- A spring-driven crank throws this lever, which turns the rotor of a 12 kV switch.
- Datum: the lever's pivot. Angles run anticlockwise from the line to the finger pin.
- Pivot: a bronze hub with a 22 mm seat.
- Finger pin: 12 mm, at 95 mm and 0°. It works in a slotted wheel.
- Crank pin: 12 mm, at 34 mm. It runs free from -15.5° to 84.5° and pushes the lever at either end.
- The lever swings 60°. A fixed rubber buffer, 40 mm across, ends each throw; its centre then lies at 72 mm, at -108.5° or -48.5°.
- Link pin: 8 mm, at 60 mm and -145.5°. It works a door bolt.
- Room between wheel and crank: 8 mm.
- Load: 42 J a throw; if the wheel jams, 110 N m from the handle and up to 40 N m from the spring.
- 3,000 a year; three in five are fitted face down.

Everything lies in one plane, so a flat plate does it, and the same piece can be turned over for either position. At 6 mm it leaves 1 mm free on each side.

Pins strike and rub its edges. I cut it from 16MnCr5 by laser and case harden it: the skin resists wear while the core stays tough. The seats of hub and pins are ground afterwards. A jammed wheel puts (110 + 40) N m / 34 mm = 4.4 kN on the crank pin, which presses the slot's end with 61 MPa.

That slot is an arc, 12.8 mm wide, whose ends give the pin its 100° of free travel. On the other side a fork leaves the buffer free over the 60° swing. The ends of its gap are rounded to 21 mm, nearly the buffer's radius, which spreads the blow over the rubber. The fork reaches out to 78 mm, past the buffer's centre, so that it lands squarely.

The part in OpenSCAD (millimetres):

```openscad
// Throw lever. The crank's pin runs free in its slot until the spring is past dead centre. Turned over, it serves the earthing shaft.

$fn = 180;

TIGHT = 0.03;
END_PLAY = 0.2;
LEVER_T = 6;
PIN_D = 12;
PIN_SLOT = 12.8;
LEVER_R = 95;
LEVER_W = 24;
LEVER_OPEN = 175.5;
THROW = 60;
LEVER_RIM = 47;
RIM_ROUND = 5;
LEVER_SEAT = 22;
TAIL_R = 60;
TAIL_PIN = 8;
BUFFER = [40, 16, 25];
BUFFER_R = 72;
BUFFER_AT = 67;
BUFFER_WAY = 42;
// the lever's fork; tip and root in degrees past the buffer
FORK_R = 78;
FORK_TIP = 24;
FORK_ROOT = 38;
CRANK_R = 34;
SWING = 160;
CRANK_AT = 180 + SWING / 2;

LEVER_SHUT = LEVER_OPEN - THROW;

function polar(r, angle, about = [0, 0]) = about + r * [cos(angle), sin(angle)];

// Points along an arc, from the first angle to the second.
function arc(r, angles, about = [0, 0]) =
    let (sweep = angles[1] - angles[0], n = ceil($fn * abs(sweep) / 360))
    [for (i = [0:n]) polar(r, angles[0] + sweep * i / n, about)];

module arc_slot(r, angles, w) {
    polygon(concat(
        arc(r + w / 2, angles),
        arc(w / 2, [angles[1], angles[1] + 180], polar(r, angles[1])),
        arc(r - w / 2, [angles[1], angles[0]]),
        arc(w / 2, [angles[0] + 180, angles[0] + 360], polar(r, angles[0]))
    ));
}

// An arc slot w wide about the origin, whose ends a pin of diameter d meets at these angles.
module lost_motion(r, angles, d, w) {
    play = (w - d) / 2 / r * 180 / PI;
    arc_slot(r, [angles[0] + play, angles[1] - play], w);
}

// A sector from the x axis round to an angle, its far corner rounded.
module rim(r, angle, rounding) {
    at = angle - asin(rounding / (r - rounding));
    polygon(concat(
        [[0, 0]],
        arc(r, [0, at]),
        arc(rounding, [at, angle + 90], polar(r - rounding, at))
    ));
}

// A lever's outline between two round ends.
module arm(a, ra, b, rb) {
    hull() {
        translate(a) circle(ra);
        translate(b) circle(rb);
    }
}

opened = BUFFER_AT - LEVER_OPEN;
shut = BUFFER_AT - LEVER_SHUT;

// The fork that lands on the buffer.
module fork() {
    polygon(concat(
        [[0, 0], polar(LEVER_RIM, opened - FORK_ROOT)],
        arc(FORK_R, [opened - FORK_TIP, 0])
    ));
}

tail = polar(TAIL_R, THROW / 2 - LEVER_OPEN);

module lever() {
    linear_extrude(LEVER_T, center = true)
        difference() {
            union() {
                rim(LEVER_RIM, CRANK_AT - LEVER_OPEN + 30, RIM_ROUND);
                arm([0, 0], 20, tail, 10);
                fork();
                arm([0, 0], LEVER_W / 2, [LEVER_R, 0], LEVER_W / 2);
            }
            lost_motion(BUFFER_R, [opened, shut], BUFFER[0], BUFFER_WAY);
            // leaves the crank pin free between two angles
            lost_motion(CRANK_R, [CRANK_AT - SWING - LEVER_SHUT, CRANK_AT - LEVER_OPEN], PIN_D + END_PLAY, PIN_SLOT);
            translate([LEVER_R, 0]) circle(d = PIN_D - TIGHT);
            circle(d = LEVER_SEAT);
            translate(tail) circle(d = TAIL_PIN - TIGHT);
        }
}

lever();
```
